- Closes the underside of a benchtop plasma cleaner and carries the runners of its slide-out generator.
- Datum: the frame's front face and its middle line.
- It fills an opening 550 wide and 500 deep that starts 25 behind the front, between 25 x 25 steel tubes with corners of radius 2. Nothing may hang below the tubes.
- Two runners, each with a flat foot, lie from 13 to 385 behind the front, so they cross from the front tube onto this part.
- Each runner is held by M4 screws 180 from the middle line, 59 and 339 behind the front. They are driven from above, with no spanner below.
- The generator weighs about 11 kg, or 108 N.
- Dry laboratory or workshop air.
- 200 a year.

A shallow tray in 1.2 DC01, laser cut and bent, does this without tooling. It is welded into the frame and painted with it.

- **Level:** its top is flush with the tubes, so the runners' feet lie flat across the joint.
- **Flanges:** 20 deep, downward on all four sides. They stiffen the thin sheet, give the welds an edge against the tubes, and end 5 above the tubes' undersides.
- **Seam:** the bend's outer radius of 2.4 beside the tube's corner of 2 forms a groove for the weld.
- **Corners:** the flanges stop 2.4 short of each corner, so neighbouring bends do not run into each other.
- **Fit:** the tray is 549 x 499 outside, which leaves 0.5 a side for the weld to bridge. At 550 x 500, just the size of its opening, one that is bent slightly too large would not go in.
- **Runner screws:** 1.2 of sheet would hold less than two turns of an M4 thread (pitch 0.7). Four 5.4 holes take pressed-in nuts instead, and these also need no spanner below.

The part in FreeCAD (millimetres):

```python
"""Floor. Drawn upside down: its top lies on z = 0 and its flanges point up.
The origin lies on the middle line, 275 behind the frame's front, and y runs to the front"""

import math

import FreeCAD as App
import Part
from FreeCAD import Vector

UP = Vector(0, 0, 1)
FRONT = Vector(0, -1, 0)
BACK = Vector(0, 1, 0)
LEFT = Vector(-1, 0, 0)
RIGHT = Vector(1, 0, 0)


def row(count, pitch, middle=0):
    """Evenly spaced places about a middle."""
    return [middle + (k - (count - 1) / 2) * pitch for k in range(count)]


CLINCH = {3: (4.2, 6.3, 1.5), 4: (5.4, 7.9, 2), 6: (8.7, 11, 4)}  # hole, body, height
WIDTH = 600
DEPTH = 550
TUBE = 25
BAY_W = WIDTH - 2 * TUBE
BAY_D = DEPTH - 2 * TUBE
SHEET = 1.2
FLOOR_FLANGE = 20
FLOOR_GAP = 0.5  # on each side, for the weld to bridge
RUNNER_Y = 199
RUNNER_BOLT = 180
RUNNER_BOLTS = row(2, 280)


def disc(d, z0, z1, spots=((0, 0),)):
    """Cylinders from z0 to z1."""
    return [Part.makeCylinder(d / 2, z1 - z0, Vector(x, y, z0)) for x, y in spots]


def pan(w, h, t, east=0, north=0, west=0, south=0):
    """Folded sheet w x h outside, its underside on z = 0, with flanges of these outside heights."""
    bend = 2 * t
    x0, x1 = -w / 2 + bend * bool(west), w / 2 - bend * bool(east)
    y0, y1 = -h / 2 + bend * bool(south), h / 2 - bend * bool(north)
    sheet = Part.makeBox(x1 - x0, y1 - y0, t, Vector(x0, y0, 0))
    flanges = []
    for high, start, out, length in (
        (east, (x1, y1), RIGHT, y1 - y0),
        (north, (x0, y1), BACK, x1 - x0),
        (west, (x0, y0), LEFT, y1 - y0),
        (south, (x1, y0), FRONT, x1 - x0),
    ):
        if high:
            def at(u, v):
                return Vector(start[0], start[1], 0) + out * u + UP * v

            s = math.sqrt(0.5)
            profile = Part.Wire([
                Part.Arc(at(0, 0), at(bend * s, bend - bend * s), at(bend, bend)).toShape(),
                Part.makeLine(at(bend, bend), at(bend, high)),
                Part.makeLine(at(bend, high), at(t, high)),
                Part.makeLine(at(t, high), at(t, bend)),
                Part.Arc(at(t, bend), at(t * s, bend - t * s), at(0, t)).toShape(),
                Part.makeLine(at(0, t), at(0, 0)),
            ])
            flanges.append(Part.Face(profile).extrude(out.cross(UP) * length))
    if flanges:
        sheet = sheet.fuse(flanges).removeSplitter()
    return sheet


RUNNER_SPOTS = [(x, RUNNER_Y + y) for x in row(2, 2 * RUNNER_BOLT) for y in RUNNER_BOLTS]

floor = pan(BAY_W - 2 * FLOOR_GAP, BAY_D - 2 * FLOOR_GAP, SHEET, *[FLOOR_FLANGE] * 4)
floor = floor.cut(disc(CLINCH[4][0], 0, SHEET, [(x, DEPTH / 2 - y) for x, y in RUNNER_SPOTS]))

result = floor
Part.show(result)
```
